We need the stator sheet for a small servo motor: 100 sheets make a 50 mm core, and we build 3,000 cores a year, so 300,000 sheets.

All sizes are about the motor's axis. The rotor is 24 mm across with ten poles; keep 0.3 to 0.4 mm of air round it. An aluminium tube with a 52.92 mm bore is shrunk over the core, which must measure 53 mm outside.

There are twelve coils, one to a tooth, each with 62 turns of wire 0.65 mm over its enamel. Paper 0.18 mm thick lines the slots. The turns must lie in neat layers, so the winder needs better access than a narrow slot mouth gives.

With cold magnets the gap field averages up to 0.8 T over a tooth's pitch; it alternates at 250 Hz at rated speed. The finished core must be round again after winding.

At 250 Hz the core needs thin electrical steel, here M400-50A at 0.5 mm. The quantity pays for a progressive die.

The bore is 24.7 mm, which leaves a 0.35 mm gap. A tooth's pitch there is 6.5 mm, so a 3.5 mm tooth carries 0.8 × 6.5/3.5 = 1.5 T. Behind the slots the yoke has at least 1.57 mm of steel for half that flux, or 1.5 × 1.75/1.57 = 1.7 T.

Inside the paper each coil side has about 28 mm², and 62 round wires fill 73% of it. That calls for layers. Behind every slot the die shears the yoke through to a 0.6 mm relief hole and leaves a 0.5 mm hinge. With one hinge nipped, the stack opens out for winding and closes again. The joints are drawn with 0.02 mm gaps, small beside the air gap.

Slot mouths are 2 mm wide, and the tooth tips spread the flux round the bore.

The model, in CadQuery:

```python
"""Lamination. Twelve teeth on hinges: behind each slot the yoke is cut through to a relief hole."""

import math
import cadquery as cq

SLOTS = 12
SHEET_T = 0.5
CORE_D = 53
CORE_BORE = 24.7
TOOTH_W, SLOT_MOUTH, SHOE_R, SLOT_INNER_R, SLOT_OUTER_R = 3.5, 2, 13.1, 13.5, 23.5
JOINT_GAP, HINGE_W, RELIEF_D = 0.02, 0.5, 0.6
RELIEF_R, JOINT_ANGLE = (CORE_D - RELIEF_D) / 2 - HINGE_W, 180 / SLOTS


def polar(radius, angle):
    return radius * math.cos(math.radians(angle)), radius * math.sin(math.radians(angle))


def half_slot():
    """The half of a stator slot that lies beside the tooth on +X, from its inner corner round to the slot's middle."""
    side = TOOTH_W / 2
    return [(SLOT_INNER_R, side), (SLOT_OUTER_R, side), (SLOT_OUTER_R, SLOT_OUTER_R * math.tan(math.pi / SLOTS))]


def other_half(points):
    """The mirror images of points, beside the next tooth."""
    return [polar(math.hypot(x, y), 360 / SLOTS - math.degrees(math.atan2(y, x))) for x, y in reversed(points)]


def slot_outline():
    """A stator slot with its mouth, which runs out into the bore."""
    mouth = [polar(r, 180 / SLOTS - math.degrees(math.asin(SLOT_MOUTH / 2 / r))) for r in (CORE_BORE / 2 - 0.7, SHOE_R)]
    half = mouth + half_slot()
    return half + other_half(half)[1:]


sheet = cq.Workplane("XY").circle(CORE_D / 2).circle(CORE_BORE / 2).extrude(SHEET_T)

slot = cq.Workplane("XY").polyline(slot_outline()).close().extrude(SHEET_T)
for k in range(SLOTS):
    sheet = sheet.cut(slot.rotate((0, 0, 0), (0, 0, 1), k * 360 / SLOTS))

reliefs = (
    cq.Workplane("XY")
    .polarArray(RELIEF_R, JOINT_ANGLE, 360, SLOTS)
    .circle(RELIEF_D / 2)
    .extrude(SHEET_T)
)
joints = (
    cq.Workplane("XY")
    .polarArray((RELIEF_R + SLOT_OUTER_R) / 2, JOINT_ANGLE, 360, SLOTS)
    .rect(RELIEF_R - SLOT_OUTER_R, JOINT_GAP)
    .extrude(SHEET_T)
)

result = sheet.cut(reliefs).cut(joints)
```
